This plate carries the magnet row of a linear motor track on a flat machine base and closes the flux between neighbouring poles.

Datum: centre of the near end of a nominal 180 mm section; x across, y along.

- Twelve magnets, 13 mm along y and 9 mm wide, at 15 mm pitch from y = 7.5; 1.14 T at their faces. Their ends slant 10 degrees, towards −y as x grows.
- A cover 10 mm wide, centred on x = 0, stands over the magnets.
- Sections butt end to end, and the 15 mm pole pitch must continue.
- M3 screws (ISO 4762) from above at x = ±8.25, y = 28, 88 and 148; heads no higher than the magnet seat.
- Loads: 180 N upwards, 50 N along y.
- Room: 25 mm wide.
- One end needs a lasting polarity mark.
- Clean air, wiped with isopropanol.
- 2,000 a year.

The plate has to conduct flux, so it is mild steel, milled from bright bar, ground and nickel plated. Half a pole's flux, 1.14 T × 6.5 × 9 mm, passes along it. At 5 mm thickness that is 1.5 T if it stays within the magnets' width, and less as it spreads sideways.

The ends slant 10 degrees like the magnets, so the end blocks keep an even margin. Each end stops 0.15 mm short of nominal, so that butted sections keep their pitch.

Counterbores of 6.5 mm, 3 mm deep, sink the heads flush and leave 2 mm of steel beneath, for 180 / 6 = 30 N per screw on average. Their inner edges just reach the cover's line at 5 mm from the centre; their outer edges break through the plate's sides by 1 mm, which is accepted to keep it narrow. A 3 mm conical dimple at x = −8.25, y = 7.5 marks the polarity.

The model, in CadQuery:

```python
"""Back plate."""

from math import radians, tan
import cadquery as cq

POLE_PITCH = 15
POLES = 12
TRACK_L = POLES * POLE_PITCH
END_PLAY = 0.15  # at each end, so that tracks lie end to end at the hole pitch
TRACK_ENDS = (END_PLAY, TRACK_L - END_PLAY)
TRACK_W = 21
PLATE_T = 5
SKEW = 10  # of the ends; the magnets slant alike, against cogging
SLANT = -tan(radians(SKEW))
FIX_FIRST, FIX_PITCH, FIX_SPAN = 28, 60, 16.5
FIX_D, CBORE_D, CBORE_DEPTH = 3.4, 6.5, 3  # for ISO 4762 M3 screws; the counterbores break through the edges
FIX_HOLES = [(side * FIX_SPAN / 2, y) for y in range(FIX_FIRST, TRACK_L, FIX_PITCH) for side in (-1, 1)]
MARK_D, MARK_AT = 3, (-FIX_SPAN / 2, 7.5)  # 90 degree dimple


def skewed(width, start, end):
    """Corners of a strip along y whose ends slant by SKEW."""
    half = width / 2
    return [(x, y + x * SLANT) for x, y in ((-half, start), (half, start), (half, end), (-half, end))]


plate = (
    cq.Workplane("XY")
    .polyline(skewed(TRACK_W, *TRACK_ENDS))
    .close()
    .extrude(PLATE_T)
    .faces(">Z")
    .workplane(origin=(0, 0, PLATE_T))
    .pushPoints(FIX_HOLES)
    .cboreHole(FIX_D, CBORE_D, CBORE_DEPTH)
)
mark = cq.Solid.makeCone(0, MARK_D / 2, MARK_D / 2, pnt=cq.Vector(*MARK_AT, PLATE_T - MARK_D / 2))

result = plate.cut(cq.Workplane(obj=mark))
```
